Live solder joints on the back of a motor's connection board face an earthed casting only millimetres away. Design the cover between them, for 220 V and a winding at up to 115 °C.

Datum: the board's back face and the shaft axis. The board is a ring, 47 mm inside, 69 mm outside and 1.6 mm thick, on an insulator of the same outside diameter. At the top both have a 10 mm wide notch for the cores, which reaches in to y = 28.1 in the board. Solder pins stand 1.2 mm behind the board, and three lugs at the insulator's rim 1.5 mm. The live coil ends reach the pins through notches in the insulator's rear edge, 2 mm deep and open to the outside. Three terminals, 2.4 mm across and 4.2 mm high, stand at (±5, 27.6) and (0, 26.3), and are soldered before the cover goes on. An earth core passes straight back at (0, 31).

The four 1.5 mm cores come in from the top, 4 to 6 mm ahead of the datum. The casting has a 42.6 mm hub in the middle that widens rearwards at 3° a side, a surrounding wall 72 mm inside that narrows likewise, bosses from 3.4 mm behind the datum and a floor 6.9 mm behind it. The wall begins 3.1 mm ahead of the datum, or 2.4 mm where the cores pass. Make 20,000 a year.

The space is a narrow ring, so the cover is a thin channel moulded in flame-retardant PA6-GF30, with a core forming the inside.

Its back is 1 mm thick and lies 1.8 mm behind the board. That clears the pins by 0.6 mm and the insulator's lugs by 0.3 mm, and leaves another 0.6 mm to the casting's bosses. An inner step rests on the board and sets this height. Below the step, a lip goes down through the board's bore and stays at least 0.8 mm off the hub.

The outer skirt slips over board and insulator and laps the insulator by 3.5 mm, where it is glued. It stands between the joints and the casting's wall. At the top, a 9 mm wide gap in its rim lets the cores in, and the skirt left above the gap keeps them off the casting.

The terminals are taller than the cover, so the back has a 14 mm wide opening that fences them and passes the earth core. Their tops stay bare: only the 2.7 mm of air to the casting's floor insulates them there.

The model, in FreeCAD:

```python
"""Winding cover. Its origin lies on the back of the connection board."""

import math

import FreeCAD as App
import Part
from FreeCAD import Vector

INSULATOR_R = 34.5
LEAD_GAP = 10                                   # the power cores pass here, on top
BOARD_T = 1.6
RING_BOARD_IN = 23.5
HOOD_LAP, HOOD_ROOM, HOOD_T, GUARD_LAP = 3.5, 1.8, 1, 1.2


def section(points):
    """Half of a round piece's section, from (radius, z) points."""
    corners = [Vector(r, 0, z) for r, z in points]
    return Part.Face(Part.makePolygon(corners + corners[:1]))


def rectangle(length, width, y, z):
    """A rectangle's outline, centred on (0, y) at height z."""
    a, b = length / 2, width / 2
    corners = [Vector(-a, y - b, z), Vector(a, y - b, z), Vector(a, y + b, z), Vector(-a, y + b, z)]
    return Part.makePolygon(corners + corners[:1])


def rounded_rectangle(length, width, corner, y, z):
    """A rounded rectangle's outline, centred on (0, y) at height z."""
    a, b = length / 2 - corner, width / 2 - corner
    arcs = [Part.makeCircle(corner, Vector(cx, y + cy, z), Vector(0, 0, 1), 90 * i, 90 * i + 90)
            for i, (cx, cy) in enumerate([(a, b), (-a, b), (-a, -b), (a, -b)])]
    edges = []
    for i, arc in enumerate(arcs):
        following = arcs[(i + 1) % 4]
        start = arc.valueAt(arc.LastParameter)
        end = following.valueAt(following.FirstParameter)
        edges += [arc, Part.LineSegment(start, end).toShape()]
    return Part.Wire(edges)


def hood_gap():
    """The power cores pass under the skirt here; what is left of it keeps them off the casting's wall."""
    z, height = -BOARD_T - HOOD_LAP, HOOD_LAP - GUARD_LAP
    inset = height * math.tan(math.radians(10))
    return Part.makeLoft([rectangle(LEAD_GAP - 1, 5, INSULATOR_R, z),
                          rectangle(LEAD_GAP - 1 - 2 * inset, 5 - 2 * inset, INSULATOR_R, z + height)],
                         True, True)


skirt, inner, low, top = INSULATOR_R + 0.1, RING_BOARD_IN - 0.15, -BOARD_T - HOOD_LAP, HOOD_ROOM + HOOD_T
hood = section([(skirt + 0.1, low), (skirt + HOOD_T + 0.05, low), (skirt + HOOD_T - 0.15, top), (inner - HOOD_T + 0.1, top), (inner - HOOD_T, -BOARD_T), (inner - 0.05, -BOARD_T),
                (inner, 0), (inner + 0.7, 0), (inner + 0.75, HOOD_ROOM), (skirt, HOOD_ROOM)]).revolve(Vector(0, 0, 0), Vector(0, 0, 1), 360)
hood = hood.cut(hood_gap())

# fences the phase terminals and the earth core
length, width, middle = LEAD_GAP + 4, skirt - inner - 2, (skirt + inner) / 2
inset = HOOD_T * math.tan(math.radians(2))
window = Part.makeLoft([rounded_rectangle(length - 2 * inset, width - 2 * inset, 3 - inset, middle, top - HOOD_T),
                        rounded_rectangle(length, width, 3, middle, top)], True, True)
hood = hood.cut(window)

result = hood
Part.show(result)
```
